We need a board that joins the two panel sockets of a gas flow controller to a 16-wire loom. It carries the 24 V supply at 0.55 A, signals, and relay circuits at 1 A.

Both sockets are fixed to the housing wall, which takes the plug forces. Their backs lie in one plane, and their pins, 0.7 mm thick, stand 3 mm out of it.

Pin positions are seen from outside the wall, with x to the right, y up and zero on the round socket's axis:
- Round socket: one pin at zero and seven on a 7 mm circle at 45° steps, with the top place empty.
- D-sub: rows of five at y = 21.02, 23 and 24.98, pitch 2.29 mm. The middle row starts at x = 5.46, the others at 4.315, all running left.

Stay between two upright 4 mm screws at x = ±21.5, which pass just in front of the sockets' back plane. The floor is 15 mm below zero. The housing is sealed, in surroundings of 0 to 45 °C. We build 3,000 a year.

Both sockets end in one plane, so one flat FR4 board, etched and drilled, can take all 23 pins. It is 1.6 mm thick, which leaves 3 - 1.6 = 1.4 mm of each pin standing out for solder. The wall takes the plug forces, so the soldered pins can hold the board and it has no screw holes.

The holes are 1 mm, giving each 0.7 mm pin 0.15 mm of play all round for scatter between the sockets. The pattern is drawn from the loom side, so x is reversed. Left unreversed, the D-sub's outer rows would miss their pins by 4.845 - 4.315 = 0.53 mm.

The outline is 34 x 42 mm with 1 mm corner radii. The screws leave 43 - 4 = 39 mm between them, so 2.5 mm stays free on each side. The lower edge is 10.5 mm below the round socket's axis, 4.5 mm clear of the floor. Between the two hole groups, a band about 17.5 mm high is left for copper and the loom's connector.

The model, in CadQuery:

```python
"""Socket board, seen from the loom side, so x runs against the brief's.

The origin is the board's centre, 10.5 mm above the round socket's axis; z = 0 is the face on the sockets' backs.
"""

from math import cos, radians, sin
import cadquery as cq

HEIGHT = 34.5
RIM_Z = HEIGHT
ROUND_V = 50 - RIM_Z
DSUB_V = 73 - RIM_Z
BOARD_T, BOARD_R = 1.6, 1
SOCKET_SIZE = (34, 42)
SOCKET_V = 26
PIN_HOLE = 1
ROUND_PINS = [(3.5 * sin(radians(a)), 3.5 * cos(radians(a))) for a in (90, 180, 270, 135, 225, 45, 315)] + [(0, 0)]  # IEC 61076-2-106, 8 poles
DSUB_PINS = [((4.315 if row else 5.46) - i * 2.29, row * 1.98) for row in (1, 0, -1) for i in range(5)]  # HD-15 socket, from its mating face
SOCKET_PADS = [[(-u, v + up - SOCKET_V) for u, v in pins] for pins, up in ((ROUND_PINS, ROUND_V), (DSUB_PINS, DSUB_V))]
pins = sum(SOCKET_PADS, [])

board = (
    cq.Workplane("XY")
    .rect(*SOCKET_SIZE)
    .extrude(BOARD_T)
    .edges("|Z")
    .fillet(BOARD_R)
    .faces(">Z")
    .workplane(origin=(0, 0, 0))
    .pushPoints(pins)
    .hole(PIN_HOLE)
)

result = board
```
